Above the upper bearing of a pump spindle, oil mist tries to climb the shaft towards the rotor. This ring turns with the shaft at 24,000 rpm and throws the oil outward.

Take the shaft's shoulder as datum; the ring sits under it. The shaft is 42CrMo4, 29.04 mm across below the shoulder and 31 mm above. The ring comes on from below and must never slip or work loose.

It runs in a fixed chamber, 42 mm across, whose ceiling is 1.05 mm above the datum. The chamber's way out is a 32 mm hole round the shaft, and the ring should cover it. An oil jet, 1.5 mm wide, leaves the shaft 5 mm below the datum and must stay free. The bearing starts at 7 mm.

The surroundings are oil and backing vacuum, with bakes at 100 °C. One goes in each pump, 300 a year.

At 24,000 rpm a plain disc throws oil well: its rim moves at 0.02 x 2,513 = 50 m/s. I turn it from 42CrMo4 and grind the bore.

It is 40 mm across. That covers the 32 mm hole by 4 mm all round and leaves 1 mm to the chamber's wall. It is 3 mm thick, so it ends above the oil jet. The underside slopes up to a rim only 1 mm thick, which keeps mass away from the fastest part.

The bore is 29.00 mm on a 29.04 mm shaft, so it is shrunk on and needs no screw or key. The stress from spinning is at most about ρv² = 7,850 x 50² = 20 MPa. That opens the bore by roughly 29 x 20 / 210,000 = 0.003 mm, far less than the 0.04 mm of grip. Ring and shaft are the same steel, so an even bake doesn't loosen the fit either.

The part in FreeCAD (millimetres):

```python
"""Slinger."""

import FreeCAD as App
import Part
from FreeCAD import Vector

UPPER_INNER = 16
SLINGER_IN = 14.5
SLINGER_R = 20
SLINGER_T = 3


def turned(*corners):
    """Revolves a section about z. A corner is (r, z)."""
    points = [Vector(r, 0, z) for r, z in corners]
    section = Part.Face(Part.makePolygon(points + points[:1]))
    return section.revolve(Vector(0, 0, 0), Vector(0, 0, 1), 360)


stock = 0

bore = SLINGER_IN - stock
chamfer = 0.3 + stock
slinger = turned(
    (bore, -SLINGER_T),
    (UPPER_INNER, -SLINGER_T),
    (SLINGER_R, -1),
    (SLINGER_R, 0),
    (bore + chamfer, 0),
    (bore, -chamfer),
)

result = slinger
Part.show(result)
```
